Pliers for silver and copper work need a replaceable gripping face that won't mark the metal. It sits on a flat steel seat, 3.2 mm below the gripping plane. The seat has a dovetail groove across the 8 mm thick jaw, 12.5 mm from the nose, 2.3 mm deep, 11.5 mm wide at the bottom, with 60° flanks. The seat is flat for 25 mm from the nose. Cheeks 8.2 mm apart cover the rear corner once the tool is assembled. The face must offer at least 20 × 7 mm of flat and take 1,170 N. The owner pushes a new one in by thumb, from either side. We need 40,000 a year.

Nylon 6 is softer than the work and tough enough to squeeze, and this quantity pays for a mould. The block is 25 × 8 × 3.2 mm, with 1° of draft and its end edges rounded to 0.8 mm, so a bend isn't creased there. That leaves about 23 × 7.9 mm flat, and 1,170 N spread over it is only 6.4 MPa. Thin wire will still dent it.

The dovetail is 11.55 mm wide, 0.05 mm tight in its groove, so it stays put by itself until the cheeks cover it. Slides in the mould free its flanks, so they need no draft and bear over their full length. Chamfers of 0.2 mm at both ends let it start from either side. A hollow of 5 × 3.5 mm, 2 mm deep, thins the thickest part from 5.5 to 3.5 mm, against sinking of the face.

CAD program (CadQuery, mm):

```python
"""Pad."""

import math

import cadquery as cq

JAW_W = 8
PAD_L, PAD_T, PAD_R, DRAFT = 25, 3.2, 0.8, 1
DOVETAIL_W, DOVETAIL_H, DOVETAIL_ANGLE = 11.5, 2.3, 60
PAD_TIGHT, LEAD_IN = 0.05, 0.2  # a thumb pushes the dovetail in, either way round; the cheeks over its rear corner keep it there
CORE_L, CORE_W, CORE_DEPTH = 5, 3.5, 2  # a hollow that evens out the pad's wall


def dovetail(width):
    top = width / 2
    root = top - DOVETAIL_H / math.tan(math.radians(DOVETAIL_ANGLE))
    return (
        cq.Workplane("XY", origin=(PAD_L / 2, PAD_T, 0))
        .polyline([(-root, 0), (root, 0), (top, DOVETAIL_H), (-top, DOVETAIL_H)])
        .close()
    )


pad = (
    cq.Workplane("XZ", origin=(PAD_L / 2, PAD_T, 0))
    .rect(PAD_L, JAW_W)
    .extrude(PAD_T, taper=DRAFT)
    .faces("<Y")
    .edges("<X or >X")
    .fillet(PAD_R)
)

tenon = (
    dovetail(DOVETAIL_W + PAD_TIGHT)
    .extrude(JAW_W / 2, both=True)
    .edges("not(|X or |Z)")
    .chamfer(LEAD_IN)
)

core = (
    cq.Workplane("XZ", origin=(PAD_L / 2, PAD_T + DOVETAIL_H, 0))
    .placeSketch(cq.Sketch().rect(CORE_L, CORE_W).vertices().fillet(PAD_R))
    .extrude(CORE_DEPTH, taper=DRAFT)
)

result = pad.union(tenon).cut(core)
```
